All power electronics of a battery robot are wired on the bench and then fitted as one unit. This part carries them and takes up heat through their feet. Origin on the robot's centreline; x across, y rearward.

- Standoffs with M4 threads: (±145,-25), (±58,14), (±58,-94). Nothing supports it further back.
- Motor driver, 0.32 kg: M4 in a 108 x 60 rectangle round (0,66).
- Units with two M4 screws 70 apart in x, centred at (105,66), (105,-4), (105,-81), (105,-99), (-105,76), (-105,12), (-105,-66).
- Circuit board: M3 in a 100 x 70 rectangle round (0,-39), its underside 10 over this part's underside.
- Units are replaced from above only.
- Room: x ±162, y from -113 to 112.
- 40 a year.

Heat and reach from above set the design. I use 2 mm 5052 and leave it bare, so that the units' feet touch metal and not paint.

The plate is 316 x 220 mm, which fills the room with 4 mm to spare at the sides and 2 to 3 mm at the ends. Its rear 96 mm hangs free beyond the last standoffs, with the motor driver on it. Flat sheet would shake there, so both side edges are folded up into lips, 14 mm high overall. They run front to back, the way the plate overhangs.

No nut can be held from below once the plate is in. The 18 holes for the units are therefore 5.4 mm, for press-in M4 nuts, and the board's four are 4.2 mm, for press-in standoffs. Six 4.5 mm holes take the plate's own screws. All are cut with the outline, so a changed unit costs only a changed drawing.

CAD program (build123d, mm):

```python
"""Electronics plate."""

from build123d import *

CLEAR = {3: 3.4, 4: 4.5, 5: 5.5, 6: 6.6, 8: 9, 10: 11, 12: 12.3, 16: 16.5}
CLINCH = {4: (5.4, 7.9, 2), 5: (6.4, 8.7, 2), 6: (8.7, 11, 4)}  # shank, body, height
STANDOFF_D = {3: 4.2, 4: 7.1}
PLATE_T = 2
PLATE_W = 316
PLATE_L = 220
PLATE_Y = -206
PLATE_LIP = 14
PLATE_SCREWS = [(s * x, y) for s in (-1, 1) for x, y in ((145, -231), (58, -192), (58, -300))]
EAR_PITCH = 70
DRIVER_GRID = (108, 60)
DRIVER_AT, INTERFACE_AT, CONTACTOR_AT, DIODE_AT, RESISTOR_AT = (0, -140), (105, -140), (105, -210), (105, -287), (105, -305)
CONVERTERS_AT, FUSE_BLOCK_AT = [(-105, -130), (-105, -194)], (-105, -272)
BOARD_AT = (0, -245)
BOARD_GRID = (100, 70)


def grid(pitch, at=(0, 0)):
    """The four corners of a rectangle of holes."""
    return [(at[0] + i * pitch[0] / 2, at[1] + j * pitch[1] / 2) for i in (-1, 1) for j in (-1, 1)]


UNIT_SCREWS = grid(DRIVER_GRID, DRIVER_AT) + [(x + s * EAR_PITCH / 2, y) for x, y in (INTERFACE_AT, CONTACTOR_AT, DIODE_AT, RESISTOR_AT, *CONVERTERS_AT, FUSE_BLOCK_AT) for s in (-1, 1)]
BOARD_SCREWS = grid(BOARD_GRID, BOARD_AT)


def folded(line, t, radii=None):
    """Section of a folded sheet. line is one face, with square corners; the metal lies to its left. Inside radii are t unless given."""
    points = [Vector(p) for p in line]
    ways = [(b - a).normalized() for a, b in zip(points, points[1:])]
    lefts = [Vector(-w.Y, w.X) * t for w in ways]
    other = [points[0] + lefts[0], *(p + a + b for p, a, b in zip(points[1:], lefts, lefts[1:])), points[-1] + lefts[-1]]
    with BuildSketch() as section:
        with BuildLine():
            Polyline(*points, *other[::-1], close=True)
        make_face()
        for k, r in enumerate(radii or [t] * (len(points) - 2), 1):
            inner, outer = (other[k], points[k]) if ways[k - 1].cross(ways[k]).Z > 0 else (points[k], other[k])
            fillet(section.vertices().sort_by_distance(inner)[0], r)
            fillet(section.vertices().sort_by_distance(outer)[0], r + t)
    return section.sketch


def channel(width, height):
    """Line of a U that stands on y = 0; width and height are outside."""
    return [(-width / 2, height), (-width / 2, 0), (width / 2, 0), (width / 2, height)]


PLATE_HOLES = [(d, [(x, y - PLATE_Y) for x, y in points]) for d, points in ((CLEAR[4], PLATE_SCREWS), (CLINCH[4][0], UNIT_SCREWS), (STANDOFF_D[3], BOARD_SCREWS))]

with BuildPart() as plate:
    extrude(Plane.XZ * folded(channel(PLATE_W, PLATE_LIP), PLATE_T), amount=PLATE_L / 2, both=True)
    for d, points in PLATE_HOLES:
        with Locations(*points):
            Hole(d / 2)

result = plate.part
```
